A robot's camera mast, a welded aluminium tube 140 × 184 mm outside with a 3 mm wall, has to be joined to the frame plate below it. From the middle of the joint's underside, the frame plate offers 9 mm holes at x = ±46, y = 0 and ±66, and a 60 mm cable passage in the centre. The same piece holds two M8 eyes at (−30, −113) and (30, 113), which lift the whole 145 kg; their threads are 13 mm long, and the frame plate has a 9 mm hole under each. The decks around the mast press a sponge gasket down onto a seat 3 mm above the underside, which must be at least 6 mm wide all round. In a bump the 6 kg head pushes sideways with 177 N, 547 mm up. Sixty a year, for indoor use at IP54.

The tube is welded on, so the foot is 5052, cut by laser from 12 mm plate and then drilled, tapped and milled. It measures 148 × 192 mm, which leaves a 4 mm shelf round the tube for the weld.

Twelve millimetres give M8 threads one and a half diameters long, for the screws from below and the eyes from above. The eyes' threads come out 1 mm below the foot, in the frame plate's holes, so their collars seat. The bump makes 97 N m; three screws 92 mm from the opposite row take about 350 N each.

The eyes stand outside the tube, so each has a lug 24 mm wide. Lifting puts 711 N on it, 17 mm beyond the foot's edge: 12 N m, or 21 MPa.

For the gasket I mill the rim down to 3 mm, which leaves a ledge 8 mm wide that follows foot and lugs without a break. The inner corners have 6 mm radii, so an ordinary end mill can follow them.

The part in CadQuery (millimetres):

```python
"""Mast foot."""

import cadquery as cq

BOTH = (1, -1)

MAST_BORE = 60
MAST_SCREW = 8  # M8, threaded right through
MAST_SCREWS = [(s * 46, y) for s in BOTH for y in (-66, 0, 66)]
SKIN = 3
EYES, EYE_LUG_W = [(-30, -113), (30, 113)], 24  # lifting and towing eyes in the mast's foot, on a line through the robot's middle
MAST_FOOT = (148, 192, 12)
MAST_R = 6
MAST_LEDGE = 8  # runs all round the foot under the decks' gasket


def eye_lugs(width, height):
    """The lugs of the lifting eyes, from the foot's middle outwards."""
    return (
        cq.Workplane("XY")
        .pushPoints([(x, y / 2) for x, y in EYES])
        .slot2D(abs(EYES[0][1]) + width, width, 90)
        .extrude(height)
    )


ledge = (
    cq.Workplane("XY")
    .rect(MAST_FOOT[0] + 2 * MAST_LEDGE, MAST_FOOT[1] + 2 * MAST_LEDGE)
    .extrude(SKIN)
    .edges("|Z")
    .fillet(MAST_R + MAST_LEDGE)
    .union(eye_lugs(EYE_LUG_W + 2 * MAST_LEDGE, SKIN))
)

# The foot's corners and the roots of the lugs are rounded
foot = (
    cq.Workplane("XY")
    .rect(*MAST_FOOT[:2])
    .extrude(MAST_FOOT[2])
    .union(eye_lugs(EYE_LUG_W, MAST_FOOT[2]))
    .edges("|Z")
    .filter(lambda e: abs(e.Center().y) < MAST_FOOT[1] / 2 + 1)
    .fillet(MAST_R)
)

result = (
    foot.union(ledge)
    .faces(">Z")
    .workplane(origin=(0, 0, MAST_FOOT[2]))
    .hole(MAST_BORE)
    .faces(">Z")
    .workplane(origin=(0, 0, MAST_FOOT[2]))
    .pushPoints(MAST_SCREWS + EYES)
    .hole(MAST_SCREW)
)
```
